A lift cart needs a cover along its left leg that hides a floor lock and guides a sliding outrigger; 40 are needed a year. Measured forward from the deck's rear edge and up from the floor, the leg's flat outer face runs from 49 to 748 mm at heights of 180 to 235 mm, and the deck's edge stands 10 mm further out. The outrigger's bar, 60 mm wide and 50 mm high, slides out at 425 mm with its underside at 135 mm; the leg's groove is open below, so the cover must carry the bar's outer end, about 4 kg with its wheel. When stowed, the wheel's fork stops against the cover, level with the deck's edge. Castors pivot at 38 and 748 mm, 31 mm inside the leg's face, and sweep a radius of 130 mm up to 125 mm high. The floor lock stands at 560 mm, and the floor must stay clear by 20 mm.

The fork's stop and the deck's edge both lie 10 mm outside the leg, so the skirt is routed from 10 mm aluminium 6061-T6 plate and anodised. Its strip along the leg is 55 mm high and takes six countersunk M8 screws, which leave the outside flush.

Between the castors it reaches down to 25 mm above the floor, from 183 to 612 mm, which covers the floor lock. Arches of 88 mm radius lead up to the strip at both ends. At the skirt's inner face the wheels sweep to 164 mm and back to 622 mm, so about 10 mm or more remains at the height of their axles.

The bar passes a closed window of 60.6 by 50.6 mm, with 0.3 mm of play all round. Its lower edge carries the bar where the leg's groove is open. The outer edge of the outline is rounded by 2 mm for hands and wiping cloths.

The part in FreeCAD (millimetres):

```python
"""Left skirt, drawn lying down: x runs forward from the deck's rear edge, y up from the floor; the face on the leg is at z = 0, the outside at z = -10."""

import FreeCAD as App
import Part
from FreeCAD import Vector

DECK_T = 25
DECK_TOP = 260
DECK_R = 38
DECK_Z = DECK_TOP - DECK_T
EDGE_R, ARM_EDGE_R = 3, 2  # rounded plate edges
LEG_Z = 180
SKIRT_T, SKIRT_Z, SKIRT_END, SKIRT_SCREW_Z = 10, 25, 768, 202
SKIRT_FOOT, ARCH_R = (183, 612), 88
OUTRIGGER_Y, OUTRIGGER_W, OUTRIGGER_H, OUTRIGGER_Z = 425, 60, 50, 135
OUTRIGGER_PLAY = 0.3
OUTRIGGER_WAY = (OUTRIGGER_W + 2 * OUTRIGGER_PLAY, OUTRIGGER_H + 2 * OUTRIGGER_PLAY, EDGE_R + OUTRIGGER_PLAY)
SCREW_D, CLEARANCE = 8, 9
SUNK_SEAT = 2.26
UP = Vector(0, 0, 1)
SKIRT_SCREWS = [(y, SKIRT_SCREW_Z) for y in (64, 202, 350, 497, 595, 724)]


def outline(*corners):
    """A face on the outside through square corners (u, v) or (u, v, radius)."""
    points = [Vector(corner[0], corner[1], -SKIRT_T) for corner in corners]
    rounds = []
    for i, corner in enumerate(corners):
        point = points[i]
        radius = corner[2] if len(corner) == 3 else 0
        back = (points[i - 1] - point).normalize()
        ahead = (points[(i + 1) % len(points)] - point).normalize()
        centre = point + (back + ahead) * radius
        middle = centre - (back + ahead).normalize() * radius
        rounds.append((point + back * radius, middle, point + ahead * radius))
    edges = []
    for i, corner in enumerate(corners):
        start, middle, end = rounds[i]
        edges.append(Part.LineSegment(rounds[i - 1][2], start).toShape())
        if len(corner) == 3:
            edges.append(Part.Arc(start, middle, end).toShape())
    return Part.Face(Part.Wire(edges))


def clearance_holes(points):
    """Through holes for the screws, countersunk for their heads."""
    tools = []
    for x, y in points:
        seat = Vector(x, y, -SKIRT_T)
        tools.append(Part.makeCylinder(CLEARANCE / 2, SKIRT_T, seat))
        tools.append(Part.makeCone(SUNK_SEAT * SCREW_D / 2, SCREW_D / 2, (SUNK_SEAT - 1) * SCREW_D / 2, seat))
    return tools


def round_rim(part, z, radius):
    """Rounds the outline of the face at height z."""
    return part.makeFillet(radius, [edge for edge in part.Edges if abs(edge.CenterOfMass.z - z) < 0.01])


def make_left_skirt():
    start = DECK_R + 11
    skirt = outline((start, DECK_Z), (start, LEG_Z), (SKIRT_FOOT[0], LEG_Z, ARCH_R), (SKIRT_FOOT[0], SKIRT_Z, 15), (SKIRT_FOOT[1], SKIRT_Z, 15),
                    (SKIRT_FOOT[1], LEG_Z, ARCH_R), (SKIRT_END, LEG_Z, 10), (SKIRT_END, DECK_Z)).extrude(UP * SKIRT_T)
    skirt = round_rim(skirt, -SKIRT_T, ARM_EDGE_R)
    width, height, radius = OUTRIGGER_WAY
    left, right = OUTRIGGER_Y - width / 2, OUTRIGGER_Y + width / 2
    middle = OUTRIGGER_Z + OUTRIGGER_H / 2
    low, high = middle - height / 2, middle + height / 2
    way = outline((left, low, radius), (right, low, radius), (right, high, radius), (left, high, radius)).extrude(UP * SKIRT_T)
    skirt = skirt.cut(way)
    for tool in clearance_holes(SKIRT_SCREWS):
        skirt = skirt.cut(tool)
    return skirt


result = make_left_skirt()
Part.show(result)
```
